Each side net of the table tennis robot needs its long upper edge bound. The net is a flat panel of knotted nylon, 22 mm mesh and 1 mm twine, with one twine running along its cut edge.

In the plane of the net, measured forwards from the table's end and up from its top, that edge is a straight line from 22 mm behind and 459 mm up to 1,310 mm in front and 25 mm up. At the front end an elastic loop is sewn on, which goes round the table's net post and pulls with about 10 N. The binding lies on one face of the net and is stitched through it. It must not fray when handled or folded. Left and right nets use the same piece turned over, 6,000 a year in all.

Netting alone would stretch mesh by mesh under the elastic, so a strip of woven nylon carries the pull along the edge. It is 1.5 mm thick, and 10 N on its section of about 31 mm² is only 0.3 MPa. The width is there for stitching.

The strip is a single straight piece about 1,400 mm long, so there is no joint in the line of pull. That is too long for a cutting die. A laser cuts it and seals the edges in the same pass, so they need no hem.

Its width is 22 mm measured upright, 21 mm square to its length. The net's edge twine lies at least 4 mm inside the strip's upper border all the way, but not parallel to it: about 5 mm inside at the rear and 11 mm at the front. The seam that catches it must therefore follow the twine, not the border. Both ends are cut upright.

The part in build123d (millimetres):

```python
"""Upper side tape."""

from math import cos, radians, sin, tan
from build123d import *

TABLE_TOP = 230
TUBE = 12.7
SIDES = (1, -1)
FRAME_Y = 217.5
MAST_JOINT = 346
ARM_PIVOT = (24, 264)
ARM_ANGLE = 30
ARM_STRAIGHT = 442
CURVE_LEAD, CURVE_RADIUS, CURVE_ANGLE, CURVE_END, CURVE_DROOP = 240, 150, 60, 128, 3.5
FINE_TWINE = 1
TAPE = 22
TAPE_THICK = 1.5
SLEEVE_THICK = 1.5
ROOF_FRONT = 22
SIDE_NET_X, SIDE_NET_LEAN, SIDE_NET_TIP = 764, 3.2, (-1310, TABLE_TOP + 25)


def polar(radius, angle, about=(0, 0)):
    return about[0] + radius * cos(radians(angle)), about[1] + radius * sin(radians(angle))


def route(points, closed=False):
    """Straight lines through the points; a third number rounds that corner."""
    spots, runs = [Vector(p[0], p[1]) for p in points], []
    for k, (point, spot) in enumerate(zip(points, spots)):
        if len(point) > 2 and point[2]:
            back, on = (spots[k - 1] - spot).normalized(), (spots[(k + 1) % len(spots)] - spot).normalized()
            half = radians(back.get_angle(on)) / 2
            reach = point[2] / tan(half)
            runs.append((spot + back * reach, spot + (back + on).normalized() * point[2] * (1 / sin(half) - 1), spot + on * reach))
        else:
            runs.append((spot,))
    with BuildLine() as line:
        for k, run in enumerate(runs):
            if len(run) > 1:
                ThreePointArc(*run)
            if closed or k < len(runs) - 1:
                Line(run[-1], runs[(k + 1) % len(runs)][0])
    return line.wire()


def outline(points):
    return Face(route(points, closed=True))


CURVE_CORNER = (0, CURVE_LEAD + CURVE_RADIUS * tan(radians(CURVE_ANGLE / 2)))
CURVE_TIP = polar(CURVE_CORNER[1] - CURVE_LEAD + CURVE_END, 90 + CURVE_ANGLE, CURVE_CORNER)
ARM = {side: Pos(side * ARM_PIVOT[0], FRAME_Y, ARM_PIVOT[1]) * Rot(Y=side * (90 - ARM_ANGLE)) for side in SIDES}
PLUGS = [Pos(0, FRAME_Y, MAST_JOINT), *[ARM[side] * Pos(Z=ARM_STRAIGHT) for side in SIDES]]
CURVES = [place * Rot(Z=side * CURVE_DROOP) for place, side in zip(PLUGS, (0, *SIDES))]
TIPS = [place * Pos(0, *CURVE_TIP) * Rot(X=CURVE_ANGLE) for place in CURVES]
PEAK, CORNER = TIPS[0].position, TIPS[1].position
ROOF_UP = (CORNER - PEAK).cross(-Plane(TIPS[0]).z_dir).normalized()
ROOF = Plane(PEAK - ROOF_UP * (TUBE / 2 + SLEEVE_THICK + FINE_TWINE / 2 - 0.25), x_dir=CORNER - PEAK, z_dir=ROOF_UP)
SIDE_NET = Plane((SIDE_NET_X, 0, TABLE_TOP), x_dir=(0, -1, 0), z_dir=(-1, 0, tan(radians(SIDE_NET_LEAN))))


def on_roof(x, y):
    return Vector(x, y, ROOF.origin.Z - (ROOF_UP.X * (x - ROOF.origin.X) + ROOF_UP.Y * (y - ROOF.origin.Y)) / ROOF_UP.Z)


def roof_edge(y):
    """Where the roof meets the side net."""
    return SIDE_NET.intersect(Axis(on_roof(0, y), on_roof(1, y) - on_roof(0, y)))


def drawn(plane, point):
    local = plane.to_local_coords(Vector(point))
    return local.X, local.Y


def band(middle, along_x=True):
    """A tape that follows a line of points, across X or up Y."""
    dx, dy = (0, TAPE / 2) if along_x else (TAPE / 2, 0)
    return outline([*[(x - dx, y - dy) for x, y in middle], *[(x + dx, y + dy) for x, y in reversed(middle)]])


SIDE_TIP = (-SIDE_NET_TIP[0], SIDE_NET_TIP[1] - TABLE_TOP)
SIDE_TOP = drawn(SIDE_NET, roof_edge(ROOF_FRONT))
sketch = band([(SIDE_TOP[0] + 1, SIDE_TOP[1] - TAPE / 2 + 4), SIDE_TIP])
thick = TAPE_THICK

with BuildPart() as piece:
    extrude(sketch, thick / 2, both=True)

result = piece.part
```
